At 9,000 rpm this lid closes the tube chamber of a centrifuge rotor and keeps splashes in; 300 are made a year, to be washed, wiped with ethanol and autoclaved at 121 °C. Heights count from the rotor's rim, where the lid lands between 162 and 176 mm diameter: outside that, up to a 183 mm lip, a groove 3.2 mm deep holds a 3 mm O-ring; a central boss, 43.9 mm across, rises from a floor at −25 to −12.5 and is sealed by a 44 × 2 O-ring; tube caps reach +12.2 at 74 mm radius and come no nearer the axis than 38 mm. A captive knob with a 38 mm stem clamps with 700 N and has its shoulder at +17 and a retaining ring, 40.5 mm across, with its top at −8, each bearing through a 1 mm washer, and needs 3 mm of axial play.

Everything that locates or seals is cut in one chucking, so that the lid runs true: it is turned from a sawn disc of 7075-T6 and anodised. Spinning puts about 2,810 × (942 × 0.0914)² = 21 MPa in its edge.

The roof is 5 mm thick with its ceiling at +15, which clears the caps by 2.8 mm. A sleeve bored 44 mm slides over the boss with 0.1 mm of clearance and reaches down to −20.5. Its inner groove, 47.2 mm across, leaves 1.65 mm for the 2 mm O-ring, a squeeze of 17%. At the edge, a tongue 0.75 mm deep enters the rotor's groove and squeezes the 3 mm ring to 2.45, or 18%.

The knob's bore is 38.3 mm wide and 20 mm long, which keeps the stem upright. It runs from a dish floor at +16 to a ledge at −4, and so leaves the 3 mm of play.

CAD program (build123d, mm):

```python
"""Lid."""

import math
from build123d import *

def tan(angle):
    return math.tan(math.radians(angle))


EDGE_R = 0.5  # on edges that are only broken
LIP_D = 183
SEAL_GROOVE_D = 176
BOSS_D = 43.9
LID_D, LID_H, LID_TOP_D, LID_SLOPE, LID_EDGE_R = LIP_D - 0.3, 20, 152, 30, 7
DISH_D, DISH_FLOOR_D, DISH_DEPTH = 85, 70, 4
LID_WALL, SKIRT_D, CEILING_R = 5, 170, 3  # clears tube 15 caps of 23.5 by 2.8
TONGUE_D, TONGUE_H = SEAL_GROOVE_D + 0.8, 0.75  # squeezes the O-ring by 18%
SLEEVE_D, SLEEVE_L, SLEEVE_EDGE_R = 52, 20.5, 1  # it slides over the boss, and keeps the knob's stem out of the tubes' chamber
SLEEVE_BORE_D, LEDGE_Z = BOSS_D + 0.1, -4
HUB_GROOVE_D = 47.2
HUB_GROOVE_W = 2.7
HUB_GROOVE_Z = -17.2
STEM_D = 38
LID_BORE_D = STEM_D + 0.3
DISH_Z = LID_H - DISH_DEPTH
CEILING_Z = LID_H - LID_WALL
MARGIN = [(LID_D / 2, LID_H - (LID_D - LID_TOP_D) / 2 * tan(LID_SLOPE), LID_EDGE_R), (LID_TOP_D / 2, LID_H)]
DISH = [(DISH_D / 2, LID_H), (DISH_FLOOR_D / 2, DISH_Z), (LID_BORE_D / 2, DISH_Z, EDGE_R / 2)]
BORE = [(LID_BORE_D / 2, LEDGE_Z, EDGE_R / 2), (SLEEVE_BORE_D / 2, LEDGE_Z), (SLEEVE_BORE_D / 2, -SLEEVE_L, SLEEVE_EDGE_R)]
SLEEVE = [(SLEEVE_D / 2, -SLEEVE_L, SLEEVE_EDGE_R), (SLEEVE_D / 2, DISH_Z - LID_WALL, CEILING_R),
          (DISH_FLOOR_D / 2, DISH_Z - LID_WALL, CEILING_R), (DISH_D / 2, CEILING_Z, CEILING_R)]
CEILING = [(LID_TOP_D / 2, CEILING_Z, CEILING_R), (SKIRT_D / 2, CEILING_Z - (SKIRT_D - LID_TOP_D) / 2 * tan(LID_SLOPE), CEILING_R), (SKIRT_D / 2, 0, EDGE_R)]
TONGUE = [(TONGUE_D / 2, 0), (TONGUE_D / 2, -TONGUE_H, EDGE_R / 2), (LID_D / 2, -TONGUE_H, EDGE_R)]


def half_section(corners):
    """A closed outline in the XZ plane, with its corners rounded."""
    with BuildSketch() as outline:
        Polygon(*[corner[:2] for corner in corners], align=None)
        for r, z, radius in (corner for corner in corners if len(corner) == 3):
            fillet(outline.vertices().sort_by_distance((r, z, 0))[0], radius)
    return Plane.XZ * outline.face()


def groove(inner_d, outer_d, z, width):
    """The half section of a square groove, from z upward."""
    return half_section([(inner_d / 2, z), (outer_d / 2, z), (outer_d / 2, z + width), (inner_d / 2, z + width)])


with BuildPart() as lid:
    revolve(half_section(MARGIN + DISH + BORE + SLEEVE + CEILING + TONGUE), Axis.Z)
    revolve(groove(0, HUB_GROOVE_D, HUB_GROOVE_Z, HUB_GROOVE_W), Axis.Z, mode=Mode.SUBTRACT)

result = lid.part
```
